This is the first gear of a train inside a slim plastic arm, one in each of a device's two arms.

1. Shaft: 5.96 mm with two flats 4.46 mm apart. The teeth must stand in a fixed relation to the flats, since both arms have to move in step.
2. Next gear: module 0.8, 25 teeth, 20° pressure angle, 3 mm wide, 18 mm away.
3. Axial room: 3.4 mm between the arm's floor and its cover. In one arm a neighbouring wheel's 9 mm hub bears on the pinion's face.
4. In the other arm the pinion already lies in mesh when the shaft is pushed in blind. It may then sit 0.2 mm off the axis.
5. Torque up to 0.86 N m, over 315° back and forth, for several hours a day; 1.0 N m standing still.
6. Greased, indoors.
7. Quantity: 2,000 a year.

A centre distance of 18 mm with a 25-tooth mate gives 20 teeth. The width is 3 mm, like the mate's, which leaves 0.4 mm of the room free.

At 0.86 N m the tooth force is 0.86 / 0.008 = 107 N, and a sixth more standing still. In motion the flanks see about 950 MPa, too much for a tempered steel in daily use, so the pinion is 16MnCr5, case-hardened to 58 HRC.

The bore has two flats, and one tooth is centred along them, so every pinion times alike. Each face has a 45° funnel 6.4 mm wide, which catches the shaft when the pinion sits 0.2 mm off. The funnels shorten the flats to 1.1 mm in the middle, but leave 2.6 mm at their outer corners, where the torque bears. It fits either way round. The 9 mm hub still finds a ring of face to bear on.

It is turned, broached, hobbed and then hardened.

The part in CadQuery (millimetres):

```python
"""Drive pinion."""

import math
import cadquery as cq

DRIVE_PINION = (0.8, 20)
PRESSURE_ANGLE, BACKLASH = 20, 0.05
ARM_GEAR_W = 3
SHAFT_D, SHAFT_FLATS = 6, 4.5
PINION_MOUTH_D = 6.4  # the drive pinion's funnel, wider than the cross shaft


def double_d(d, flats, height):
    section = cq.Workplane("XY").circle(d / 2).extrude(height)
    return section.intersect(cq.Workplane("XY").rect(d + 1, flats).extrude(height))


def teeth(gear):
    """Involute outline, with a tooth on +X."""
    module, count = gear
    pitch = module * count / 2
    base, tip, root = pitch * math.cos(math.radians(PRESSURE_ANGLE)), pitch + module, pitch - 1.25 * module

    def involute(r):
        a = math.acos(min(base / r, 1))
        return math.tan(a) - a

    def half(r):
        return math.degrees((math.pi * module / 2 - BACKLASH) / (2 * pitch) + involute(pitch) - involute(r))

    def at(r, angle):
        a = math.radians(angle)
        return r * math.cos(a), r * math.sin(a)

    outline = cq.Workplane("XY").moveTo(*at(root, -half(base)))
    for a in (k * 360 / count for k in range(count)):
        outline = (
            outline.lineTo(*at(base, a - half(base)))
            .threePointArc(at(pitch, a - half(pitch)), at(tip, a - half(tip)))
            .threePointArc(at(tip, a), at(tip, a + half(tip)))
            .threePointArc(at(pitch, a + half(pitch)), at(base, a + half(base)))
            .lineTo(*at(root, a + half(base)))
            .threePointArc(at(root, a + 180 / count), at(root, a + 360 / count - half(base)))
        )
    return outline.close()


def lead_ins(wheel, d, start, end, edge):
    """Chamfers both mouths of a bore."""
    for face, way in ((start, 1), (end, -1)):
        cone = cq.Solid.makeCone(d / 2 + edge, d / 2, edge, cq.Vector(0, 0, face), cq.Vector(0, 0, way))
        wheel = wheel.cut(cq.Workplane(obj=cone))
    return wheel


width = ARM_GEAR_W
mouth = PINION_MOUTH_D

wheel = teeth(DRIVE_PINION).extrude(width)
wheel = wheel.cut(double_d(SHAFT_D, SHAFT_FLATS, width))
wheel = lead_ins(wheel, SHAFT_FLATS, 0, width, (mouth - SHAFT_FLATS) / 2)

result = wheel
```
